The front of a panel gripper's frame tapers, to save weight. There the top sheet ends, and only two side sheets run on to a cross tube, with a 4 mm floor sheet between their lower edges that has large openings. This part joins the sides above the floor.

- The side sheets are aluminium, 4 mm thick, 492 mm apart inside.
- Datum: the top sheet's front end, in the frame's middle. A partition stands there. The part starts on it, 31 mm below the frame's top.
- It ends on the cross tube's top, 205 mm below the frame's top and 607 mm further forward.
- A suction hose of 60 mm diameter passes down through it at a slant, about 173 mm forward of the datum and 70 mm to one side. It shifts as the wrist turns.
- Load: 770 N at the cross tube, also sideways.
- Low mass matters, as the part rides at the end of a long arm.
- Yearly need: 30.

The floor ties only the lower edges of the two sides. Without a second sheet above it, the front would be an open channel, which twists easily, and the sides would lean over when the tube is pushed sideways. A flat plate from the partition to the tube ties them together along their whole length.

The fall of 174 mm over 607 sets a slope of 16° and a length of 631 mm. The width is the full 492 mm, so both long edges can be welded to the sides. I keep 4 mm 5052-H32, the sides' own thickness, for even welds. Strength isn't the limit: even without the floor's help, a sideways push of 770 N, 451 mm from the larger hole, bends the plate there with 347 Nm, or about 3 MPa.

The hose gets a round hole of 180 mm, 180 mm down the slope and 70 mm off the middle. That leaves about 60 mm round the hose for its slant and its movement. A second hole of 140 mm, lower down on the centre line, only takes off weight.

The plate is flat, so the laser cuts it in one go, and the slope comes from how it is set in the frame.

CAD program (build123d, mm):

```python
"""Frame nose. Slopes from the top sheet's end down to the front cross tube, below the sides' edges.
Drawn flat: the origin is the middle of its upper end, on the underside, 31 mm below the brief's datum, and -X runs down the slope.
The heights NOSE_TOP and CROSS_BOTTOM count from the robot's flange, 145 mm above the frame's top."""

import math
from build123d import *

def sin(degrees):
    return math.sin(math.radians(degrees))


FRAME_WIDTH = 500
FRAME_SHEET = 4
NOSE_SLOPE = 16
NOSE_TOP = -176
NOSE_WINDOWS = ((180, 70, 180), (410, 0, 140))
FRONT_CROSS = (80, 50, 5)
CROSS_BOTTOM = -400
FRAME_INSIDE = FRAME_WIDTH - 2 * FRAME_SHEET

length = (NOSE_TOP - CROSS_BOTTOM - FRONT_CROSS[1]) / sin(NOSE_SLOPE)
with BuildPart() as part:
    with BuildSketch():
        Rectangle(length, FRAME_INSIDE, align=(Align.MAX, Align.CENTER))
        for down, y, d in NOSE_WINDOWS:
            with Locations((-down, y)):
                Circle(d / 2, mode=Mode.SUBTRACT)
    extrude(amount=FRAME_SHEET)

result = part.part
```
